- Carries keys, display and two circuit boards behind a leaning control front, and shields the boards from drips.
- Datum, mm: centre x, unit's front y, bench z. Front plane leans back 10° through y 326, z 116; v runs up it from z 159.
- 3 mm front cover; end covers' inner faces x ±237.
- Six sprung electrodes, 8 wide: x 125, 142, 159, 176, 193 at v -15; x 125 at v 16.
- Display 65 × 18 under a 70 × 23 filter: x 167, v 16.
- Boards, M3: x 107/211, v ±27; x -170/-70, v ±25. Their backs reach y 349.
- Apron below: top z 116, ends y 354.7; M4 at x ±228, y 347.
- M4 earth stud, clinched into this part's foot: x 72, y 346.
- Hood lip: underside z 203, over a 3 mm sponge (y 344 to 352) squeezed to 2; reaches y 371 while being fitted.
- Water may pass the sponge. 300 a year.

Water that gets past the sponge must not reach the boards, so the top of this part is a gutter. It lies at z 201, which squeezes the sponge to 2 mm, and runs back to a 10 mm upstand at y 374. It roofs the boards with 25 mm to spare for their components and drains at both open ends. The hood's lip clears the upstand while it is fitted.

The rest is the same 1.5 mm DC01 sheet, laser cut, bent, spot welded to the apron and powder coated. A foot 29 mm deep stands on the apron. Two end flanges, 54 mm long and 18 mm deep, give the end covers a surface to stick to.

Five keys share one slot 14 mm high, which leaves no earthed metal between them. The sixth has its own hole. The earthed metal stays at least 3 mm from every electrode, where it disturbs the touch signal less.

The display window is 66 × 19 mm, so the filter rests on 2 mm of metal all round.

The part in CadQuery (millimetres):

```python
"""Fascia carrier."""

from math import cos, radians, sin, tan
import cadquery as cq

W = 480
T = 1.5
SEAM_Z = 116
HOOD_Z = 203
FACE_Y, LEAN = 323, 10  # the front cover's outer face at z 116, and how many degrees it leans back
BAND = 32
SEAM, LIP = 0.8, 18
LEDGE_X = 228
GUTTER_Y, GUTTER_Z, GUTTER_H = 374, HOOD_Z - 2, 10  # under the hood's lip
CLEAR = {3: 3.4, 4: 4.5, 5: 5.5, 6: 6.6}
FASCIA_T = 3
PANEL_X = 159
KEY_PITCH = 17
KEY_ROW = -15
DISPLAY_ROW = 16
KEYS = [(i * KEY_PITCH, KEY_ROW) for i in range(-2, 3)] + [(-2 * KEY_PITCH, DISPLAY_ROW)]
DISPLAY_X = 8
WINDOW, KEY_HOLE, END_FLANGE = (66, 19), 14, 54  # in the carrier
STANDOFF_D = 4.2
CONTROL_BOARD, POWER_BOARD, POWER_X, BOARD_MARGIN = (114, 64), (110, 60), -120, 5


def face_y(z, behind=0):
    return FACE_Y + (z - SEAM_Z) * tan(radians(LEAN)) + behind / cos(radians(LEAN))


UP = (0, 0, 1)
RIGHT = (1, 0, 0)
MID_Z = (SEAM_Z + HOOD_Z) / 2
FACE = cq.Plane((0, face_y(MID_Z), MID_Z), RIGHT, (0, -cos(radians(LEAN)), sin(radians(LEAN))))
KEYPAD = cq.Plane(FACE.toWorldCoords((PANEL_X, 0, -FASCIA_T)), RIGHT, FACE.zDir)
POWER = cq.Plane(FACE.toWorldCoords((POWER_X, 0, -FASCIA_T)), RIGHT, FACE.zDir)
APRON_SCREWS = [(s * LEDGE_X, 347) for s in (-1, 1)]
STUD = (72, 346)
APRON_END = face_y(SEAM_Z, BAND - SEAM)
CARRIER = [(GUTTER_Y, GUTTER_Z + GUTTER_H), (GUTTER_Y, GUTTER_Z, T), *[(face_y(z, FASCIA_T), z, 2 * T) for z in (GUTTER_Z, SEAM_Z)], (APRON_END, SEAM_Z)]


def outline(corners):
    """A sketch through corners (u, v) or (u, v, radius)."""
    points = [c[:2] for c in corners]
    sketch = cq.Sketch().polygon(points + points[:1])
    for u, v, radius in (c for c in corners if c[2:]):
        sketch = sketch.reset().vertices(cq.selectors.NearestToPointSelector((u, v, 0))).fillet(radius)
    return sketch.reset()


def inset(corners, t=T):
    """The corners of a section's inner face."""
    ways = [(cq.Vector(*b[:2]) - cq.Vector(*a[:2])).normalized() for a, b in zip(corners, corners[1:])]
    inner = []
    for corner, a, b in zip(corners, ways[:1] + ways, ways + ways[-1:]):
        p = cq.Vector(*corner[:2]) + cq.Vector(*UP).cross(a + b) * (t / (1 + a.dot(b)))
        inner.append((p.x, p.y, *[r - t if a.cross(b).z > 0 else r + t for r in corner[2:]]))
    return inner


def section(corners, t=T):
    return outline(corners + inset(corners, t)[::-1])


def flange(corner, out, up, length, reach, t=T):
    """A square flange; corner is the middle of the line where the outer faces meet."""
    plane = cq.Plane(corner, out, cq.Vector(*out).cross(up))
    shape = section([(-3 * t, 0), (0, 0, 2 * t), (0, reach)], t)
    return cq.Workplane(plane).placeSketch(shape).extrude(length / 2, both=True)


half = W / 2 - FASCIA_T
carrier = cq.Workplane("YZ").placeSketch(section(CARRIER)).extrude(half - 2 * T, both=True)
for s in (-1, 1):
    carrier = carrier.union(flange(FACE.toWorldCoords((s * half, 0, -FASCIA_T)), (s, 0, 0), FACE.zDir * -1, END_FLANGE, LIP))

# the key panel and the display filter are bedded on the metal round these
openings = (
    cq.Workplane(KEYPAD)
    .pushPoints([KEYS[2]])
    .slot2D(2 * (KEYS[4][0] - KEYS[2][0]) + KEY_HOLE, KEY_HOLE)
    .pushPoints([KEYS[5]])
    .circle(KEY_HOLE / 2)
    .pushPoints([(DISPLAY_X, DISPLAY_ROW)])
    .rect(*WINDOW)
    .extrude(-T)
)
carrier = carrier.cut(openings)

for plane, size in ((KEYPAD, CONTROL_BOARD), (POWER, POWER_BOARD)):
    standoffs = (
        cq.Workplane(plane)
        .rarray(size[0] - 2 * BOARD_MARGIN, size[1] - 2 * BOARD_MARGIN, 2, 2)
        .circle(STANDOFF_D / 2)
        .extrude(6, both=True)
    )
    carrier = carrier.cut(standoffs)

apron = cq.Workplane("XY", origin=(0, 0, SEAM_Z))
carrier = carrier.cut(apron.pushPoints([STUD]).circle(4 / 2).extrude(6, both=True))
carrier = carrier.cut(apron.pushPoints(APRON_SCREWS).circle(CLEAR[4] / 2).extrude(6, both=True))

result = carrier
```
